A guide robot's base needs a front piece that carries its ranging camera and ring lamp. 40 a year, indoors, black.

Datum: centre line, outer face of the skirt (y = 0, inward positive), top of the base plate (z = 0).

- The skirt is 3 mm thick. Its opening runs from x = ±28.3 at z = −22 to x = ±57.3 at z = 42, and is open above.
- The deck's edge lies behind, from y = 3.7, with its top at about z = 48.
- Camera and lamp are centred at x = 0, z = 18, and are glued in from the front.
- Camera: body 30 diameter, 26 long; flange 52 diameter; 3 W, so it runs warm.
- Lamp: ring 55 / 63 diameter, 3.5 thick, with a lead to the back.
- 3.5 × 13 tapping screws come up through the 6 mm base plate at x = ±25, y = 33.
- The bumper, a tube of 25 diameter, runs across in front, centred at y = −18, z = −30. A knock pushes it in by up to 5 mm.
- It must come off with the deck in place.

The camera's 3 W decides the material: ABS bears the warmth better than printing resin. It is printed face down, so that the two feet grow upward from the back, then sanded and painted. The recess's floor hangs 3 mm above the bed, so it is printed on support, which is broken out afterwards.

The plate is 7 mm thick and stands 4 mm proud of the skirt. That leaves room for a 63.2 mm recess, 3 mm deep, which takes the lamp with the camera's flange inside it, and 4 mm of floor behind. The lamp then stands 0.5 mm proud. A 30.2 mm hole passes the camera's body and a 4 mm hole the lamp's lead. Above the recess 2.4 mm of rim remains.

The outline follows the skirt's opening with a 0.3 mm gap. Two feet, 11 mm wide and high, reach back over the base plate. Their 2.7 mm pilots give the screws 7 mm of grip, all driven from below, so the deck stays on. The bezel is then lifted 5 mm, over the bumper, and drawn forward.

A square lower front edge would be in the bumper's way: the tube has 4.4 mm to go before it meets such an edge, and moves 5 mm. So the plate has a 3 × 3 mm chamfer there, which clears the pushed-in tube by 1.6 mm. It rises from the bed at 45°, and prints without support.

The part in FreeCAD (millimetres):

```python
"""Sensor bezel. Here the skirt's outer face is at y = -305, and the top of the base plate at z = 76."""

import FreeCAD as App
import Part
from FreeCAD import Vector

GLUE = 0.1
BOSS_D = 11
PILOT = 2.7
X, Y, Z = Vector(1, 0, 0), Vector(0, 1, 0), Vector(0, 0, 1)


def symmetric(half):
    """The whole outline from its half on the +u side."""
    return [*half, *((-u, v) for u, v in reversed(half) if u)]


def prism(points, way):
    """A solid drawn out from a closed outline through the points."""
    return Part.Face(Part.makePolygon([*points, points[0]])).extrude(way)


BASE_FRONT = -305
SKIRT_Z = 54
SKIRT_T = 3
FOOT_H = 11
PLATE_Z, PLATE_T = 70, 6  # the base plate's underside and thickness
PLATE_TOP = PLATE_Z + PLATE_T
BEZEL = [(28, SKIRT_Z), (57, 118), (36, 128)]
BEZEL_T = 7
BEZEL_EDGE = 3  # chamfer of the lower front edge, clear of the pushed-in bumper
LAMP_Z = 94
LAMP_D = (55, 63)
CAMERA_BODY = 30
BEZEL_SCREWS = [(-25, -272), (25, -272)]

back = BASE_FRONT + SKIRT_T
face, at = back - BEZEL_T, Vector(0, back - BEZEL_T, LAMP_Z)

bezel = prism([Vector(x, face, z) for x, z in symmetric(BEZEL)], Y * BEZEL_T)
bezel = bezel.makeFillet(2, [e for e in bezel.Edges if e.BoundBox.YLength > BEZEL_T / 2])

half_width = BEZEL[1][0]
bezel = bezel.cut(prism([
    Vector(-half_width, face - 1, SKIRT_Z - 1),
    Vector(-half_width, face + BEZEL_EDGE + 1, SKIRT_Z - 1),
    Vector(-half_width, face - 1, SKIRT_Z + BEZEL_EDGE + 1),
], X * (2 * half_width)))

feet = [
    Part.makeBox(BOSS_D, y + BOSS_D / 2 - back, FOOT_H, Vector(x - BOSS_D / 2, back, PLATE_TOP))
    for x, y in BEZEL_SCREWS
]
bezel = bezel.multiFuse(feet).removeSplitter()

holes = [Part.makeCylinder(PILOT / 2, FOOT_H, Vector(x, y, PLATE_TOP), Z) for x, y in BEZEL_SCREWS]
holes.append(Part.makeCylinder(LAMP_D[1] / 2 + GLUE, 3, at, Y))
holes.append(Part.makeCylinder(CAMERA_BODY / 2 + GLUE, BEZEL_T, at, Y))
holes.append(Part.makeCylinder(4 / 2, BEZEL_T, at + X * (sum(LAMP_D) / 4), Y))  # the lamp's lead
for hole in holes:
    bezel = bezel.cut(hole)

result = bezel.removeSplitter()
Part.show(result)
```
